Each stroke of a stamping die, a punch trims the edge of copper strip and leaves a shoulder. The strip is then fed until that shoulder meets a fixed stop, which sets the feed length. Positions are in mm from the die's centre; heights from the die face.

- Strip: 2.5 thick, fed toward -y while held 3 above the die face. The shoulder spans x 0 to 2 and must stop at y 113.73. The trimmed edge runs on past the stop at x 2.
- The punch's flat side, x -4 to 13.5 at y 113.75, comes down directly in front of the stop. It can stray by 0.03.
- The stop stands in a hardened insert, 25 deep on a flat plate, wire-cut to suit. Room: x -6.5 to 3, y 104 to 113.73. In front, at y 113.6, the insert is open for the punch.
- It must not rise, or tip into that opening.
- The stripper above has a clear hole for it.
- 50 contacts a minute; 12 stops a year.

The stop's front face sets the feed, so it must keep its place and not wear. It is wire-cut from a hardened D2 blank, from two sides.

It is 31.5 mm high: 25 in the insert, 3 of lift, 2.5 of strip, and 1 more. That last millimetre slopes back by 0.25 mm. The punch passes only 0.02 mm in front of the face and can stray by 0.03, so without the slope it could land on the top edge. The face stays flat over the strip's whole thickness.

The stop ends at x 1.5. It catches most of the 2 mm shoulder and leaves 0.5 mm beside the trimmed edge.

Since the insert is open in front, the section is a dovetail: 6.5 mm wide at the back and 5 mm at the face, with one slanted side. It cannot move forward, and the strip pushes it back against solid steel. A heel 2 mm deep and 5 mm high at the foot hooks under the insert, so no screw is needed.

CAD program (build123d, mm):

```python
"""Pitch stop. z = 0 is its foot, 25 mm below the die face; x and y count from the die's centre."""

from types import SimpleNamespace as Table
from build123d import *

def rect(x0, x1, y0, y1):
    return [(x0, y0), (x1, y0), (x1, y1), (x0, y1)]


DEBURR = 0.25
DIE_T = 25
HEAD_H = 5
RAIL_W = 13
RAIL_UNDERCUT = 6
DATUM_PLAY = 0.02
NOTCH_Y = 113.75  # the notch punch trims one feed off the strip's edge; the shoulder that it leaves is fed against the pitch stop
PITCH_STOP = Table(outline=[(-5, 109), (1.5, 109), (1.5, NOTCH_Y - DATUM_PLAY), (-3.5, NOTCH_Y - DATUM_PLAY)],  # dovetailed in the insert
                   heel=rect(-4, 0.5, 107, 109), length=DIE_T + RAIL_UNDERCUT + 0.5)


def outline(points, radius=0, grow=0):
    """A polygon, grown all round; a third number at a corner is its own radius."""
    with BuildSketch(mode=Mode.PRIVATE) as sketch:
        Polygon(*[p[:2] for p in points], align=None)
        if grow:
            offset(amount=grow, kind=Kind.INTERSECTION)
        if radius:
            fillet(sketch.vertices(), radius)
        for x, y, r in (p for p in points if len(p) == 3):
            fillet(sketch.vertices().sort_by_distance((x, y, 0))[0], r)
    return sketch.sketch


def pad(sketch, z0, z1, mode=Mode.ADD):
    extrude(sketch.moved(Pos(0, 0, z0)), z1 - z0, dir=(0, 0, 1), mode=mode)


def pitch_stop_ramp():
    """Seen along x. It leads the notch punch past the stop's top edge, above the lifted strip."""
    face, top = NOTCH_Y - DATUM_PLAY, PITCH_STOP.length
    return outline([(face + DEBURR, top - 2), (face + 2, top + 1), (face - 2 * DEBURR, top + 1)])


with BuildPart() as stop:
    pad(outline(PITCH_STOP.outline, 0.2), 0, PITCH_STOP.length)
    pad(outline(PITCH_STOP.heel), 0, HEAD_H)
    extrude(Plane.YZ * pitch_stop_ramp(), RAIL_W, both=True, mode=Mode.SUBTRACT)

result = stop.part
```
